Two of these hold a loudspeaker against the panel of a portable instrument, with a foam ring under its rim. Depths are in mm from the panel's inner face, radii from the speaker's axis.

- The rim's rear face must be held at depth 3.5. It reaches from radius 29.8 to 33.
- A plastic ring round the rim begins at radius 33.3 and ends at the same depth.
- Each clamp has one boss, 6 across, at radius 39, with its face at depth 9.5, for a 2.9 mm tapping screw.
- The foam pushes back with about 10 N on each clamp.
- The speaker must come out again with a screwdriver.
- 60,000 a year, indoors.

The rim lies 6 mm nearer the panel than the boss, so the clamp is an angle: a flat foot on the boss and a leg that reaches in to the rim. I stamp it from 1 mm galvanised steel, 8 mm wide, with one fold.

The leg stands between radius 31 and 32 at the middle of its width; being flat, it reaches radius 32.25 at its outer corners. Its edge therefore presses on the middle of the rim and passes 1.05 mm inside the plastic ring at the corners, 1.3 mm at the middle. It rises exactly 6 mm above the foot's seat. When the screw is tight the foot lies flat on the boss, and the part's size, not the screw's torque, sets the squeeze of the foam.

The weakest section is at the 3.2 mm screw hole, where 4.8 mm of width remains. There 10 N at 7.5 mm gives 75 / 0.8 = 94 MPa, which plain steel carries. Tumbling takes the burr off the edge that touches the speaker.

The model, in CadQuery:

```python
"""Speaker clamp.

The screw's axis is x = y = 0 and the speaker's axis is at y = -39.
z rises toward the panel, whose inner face is at z = 28.5.
"""

import cadquery as cq

TOP = 31
WALL = 2.5
CEILING = TOP - WALL
CLEAR = 3.2
SHEET = 1
SPEAKER_RIM = 1.5
CLAMP_Z = 19
CLAMP_W = 8
CLAMP_REACH = 8
SPEAKER_Z = CEILING - 2

y, z = SHEET - CLAMP_REACH, CLAMP_Z - SHEET
clamp = (
    cq.Workplane("YZ")
    .polyline([
        (CLAMP_W / 2, z),
        (-CLAMP_REACH, z),
        (-CLAMP_REACH, SPEAKER_Z - SPEAKER_RIM),
        (y, SPEAKER_Z - SPEAKER_RIM),
        (y, CLAMP_Z),
        (CLAMP_W / 2, CLAMP_Z),
    ])
    .close()
    .extrude(CLAMP_W / 2, both=True)
)

# Inside and outside of the fold
clamp = clamp.edges(cq.selectors.NearestToPointSelector((0, y, CLAMP_Z))).fillet(SHEET)
clamp = clamp.edges("|X and <Y and <Z").fillet(2 * SHEET)

# Screw hole
clamp = clamp.cut(cq.Workplane("XY", origin=(0, 0, z)).circle(CLEAR / 2).extrude(SHEET))

result = clamp
```
